A 7.2 mm camera cable with aramid strands and six copper cores enters a probe's stem from above, and this piece must pass its pull to the stem while the copper stays slack. It lies in an 18 mm bore that ends above in a flat roof with a 13 mm hole; 30.3 mm below the roof the next part closes the bore, but for a 13 mm hole through which the cores go on. It must go on the cable at the bench and then be drawn up into the stem. If the seal further up the cable leaks, it is also the second barrier against water at 4.5 MPa. The winch can pull with 600 N. One probe needs one, 200 a year.

Aramid can't be clamped hard without damage, but it can be spread in a cone and potted in epoxy. The cone narrows upward, from 14 to 8 mm over 24 mm, so the cable's pull wedges the resin tighter. The cores run through the middle and carry nothing.

The body is turned from 304 bar, and the cone is bored from its wide end. At 17.94 mm across it slides into the 18 mm bore, and at 30 mm long it has 0.3 mm of play. Its upper face bears on the roof round the 13 mm hole: 600 N on 87 mm² is 7 MPa.

An O-ring groove 1.5 mm deep sits 22 mm from the wide end. There the cone is already narrow, and more than 3 mm of wall remain under the groove. A 0.6 mm chamfer leads the piece into the bore.

CAD program (FreeCAD, mm):

```python
"""Cable anchor. The aramid is spread in its cone and potted on the bench, so that the cores carry no load. It is then drawn loose into the stem, where it is the second seal. Heights run up from the probe's lower end: the wide end lies at 388.3, and the stem's roof at 418.3."""

import FreeCAD as App
import Part
from FreeCAD import Vector

SEAL_FIT = 0.06
SEAL_GROOVE_W = 2.65
SEAL_GROOVE_DEPTH = 1.5
STEM_FROM = 363
STEM_SPIGOT = 25
STEM_BORE = 18
ANCHOR_D, ANCHOR_L, ANCHOR_MOUTH, ANCHOR_THROAT, ANCHOR_SEAL_AT, ANCHOR_PLAY = STEM_BORE - SEAL_FIT, 30, 14, 8, 22, 0.3


def half_section(contour):
    """The face of a turned shape, from its corners as (diameter, z)."""
    points = [Vector(d / 2, 0, z) for d, z in contour]
    return Part.Face(Part.makePolygon(points + [points[0]]))


def to_axis(contour):
    """The half section between an outside or inside contour and the axis."""
    return half_section([(0, contour[0][1]), *contour, (0, contour[-1][1])])


def turned(section):
    return section.revolve(Vector(0, 0, 0), Vector(0, 0, 1), 360)


def grooves(body, listed, rim):
    """Turned grooves, each (diameter of its floor, from, width), open toward the diameter rim."""
    for floor, start, width in listed:
        body = body.cut(turned(half_section([(floor, start), (rim, start), (rim, start + width), (floor, start + width)])))
    return body


HEAD_TO = STEM_FROM + STEM_SPIGOT
ANCHOR_FROM = HEAD_TO + ANCHOR_PLAY
STEM_ROOF = ANCHOR_FROM + ANCHOR_L
ANCHOR_OUTSIDE = [(ANCHOR_D, ANCHOR_FROM), (ANCHOR_D, STEM_ROOF - 0.6), (ANCHOR_D - 1.2, STEM_ROOF)]
ANCHOR_CONE = [(ANCHOR_MOUTH, ANCHOR_FROM), (ANCHOR_THROAT, STEM_ROOF - 6), (ANCHOR_THROAT, STEM_ROOF)]
ANCHOR_SEAL = [(STEM_BORE - 2 * SEAL_GROOVE_DEPTH, ANCHOR_FROM + ANCHOR_SEAL_AT, SEAL_GROOVE_W)]

anchor = turned(to_axis(ANCHOR_OUTSIDE))
anchor = anchor.cut(turned(to_axis(ANCHOR_CONE)))
anchor = grooves(anchor, ANCHOR_SEAL, STEM_BORE)

result = anchor.removeSplitter()
Part.show(result)
```
